At a robot's elbow the drive on one side locates the joint, and this pin supports the other side without fighting it, while an 11 mm cable bundle passes through along the axis and flexes as the joint turns 162°. The arm's cheek is the datum: a seat face with an 84 mm bore through 8 mm of metal, eight M5 threads on a 96 mm circle, and a recess 110 mm wide and 12 mm deep round them; a sealed ball bearing, 60 x 78 x 10 mm, sits in the elbow with its near face 12 mm inside the seat face. It carries up to 500 N, the joint may warm by 60 K, and 800 are made a year.

The pin must slide in the bearing, cold or hot. It is 0.04 mm under 60 mm, and its shoulder stops 0.4 mm short of the inner ring, so the drive alone sets the joint's position. An aluminium pin would grow about 0.04 mm more than the steel ring over 60 K and use up that play. C45 steel grows with the ring.

Everything but the screw holes is round, so the part is turned, drilled and blackened. A 5 mm flange of 108 mm diameter lies in the recess, with room for the screw heads, and a close 84 mm spigot centres it in the cheek.

The bore is 52 mm, about as wide as the bearing allows, and flares to 76 mm outside, so the cables bend in over a slope and not an edge. At its root the pin still has a 3.5 mm wall, where 500 N causes less than 1 MPa.

The part in OpenSCAD (millimetres):

```openscad
// J3 trunnion.

$fn = 192;

LEAD_IN = 0.5;
PILOT_PLAY = 0.04;  // off the diameter of a spigot
BEARING_FLOAT = 0.4;
CLEARANCE = 5.5;  // M5

// J3 bearing
bearing_bore = 60;
bearing_width = 10;

// J3 hub
hub_od = 108;
hub_flange = 5;
hub_spigot = 84;
hub_pcd = 96;
hub_count = 8;

ARM_GAP = 73;
ARM_SEAT = 81;
DRUM_HALF = 69;

cheek = ARM_SEAT - ARM_GAP;
shoulder = ARM_SEAT - DRUM_HALF;
bore = 52;
mouth = 76;
eps = 0.5;

// A bolt circle; it straddles the axes.
module ring(pcd, count) {
    for (k = [0 : count - 1])
        rotate([0, 0, (180 + 360 * k) / count])
            translate([pcd / 2, 0, 0])
                children();
}

// A hollow pin on which the support bearing floats, so that only the reducer locates the link; its bore flares for the cables.
module trunnion_profile() {
    end = -shoulder - bearing_width;
    land = bearing_bore / 2 + 2;
    pin = (bearing_bore - PILOT_PLAY) / 2;
    stop = shoulder - BEARING_FLOAT;
    spigot = (hub_spigot - PILOT_PLAY) / 2;
    flare = (mouth - bore) / 2;

    polygon([
        [bore / 2, end + LEAD_IN],
        [bore / 2 + LEAD_IN, end],
        [pin - LEAD_IN, end],
        [pin, end + LEAD_IN],
        [pin, -stop],
        [land, -stop],
        [land, -cheek],
        // From the end of the hub's spigot round its flange.
        [spigot - LEAD_IN, -cheek],
        [spigot, -cheek + LEAD_IN],
        [spigot, 0],
        [hub_od / 2, 0],
        [hub_od / 2, hub_flange - LEAD_IN],
        [hub_od / 2 - LEAD_IN, hub_flange],
        [mouth / 2, hub_flange],
        [bore / 2 + flare / 3, hub_flange - flare / 2],
        [bore / 2, hub_flange - 1.5 * flare]
    ]);
}

module flange_screws() {
    ring(hub_pcd, hub_count)
        translate([0, 0, -eps])
            cylinder(d = CLEARANCE, h = hub_flange + 2 * eps);
}

module trunnion() {
    difference() {
        rotate_extrude() trunnion_profile();
        flange_screws();
    }
}

trunnion();
```
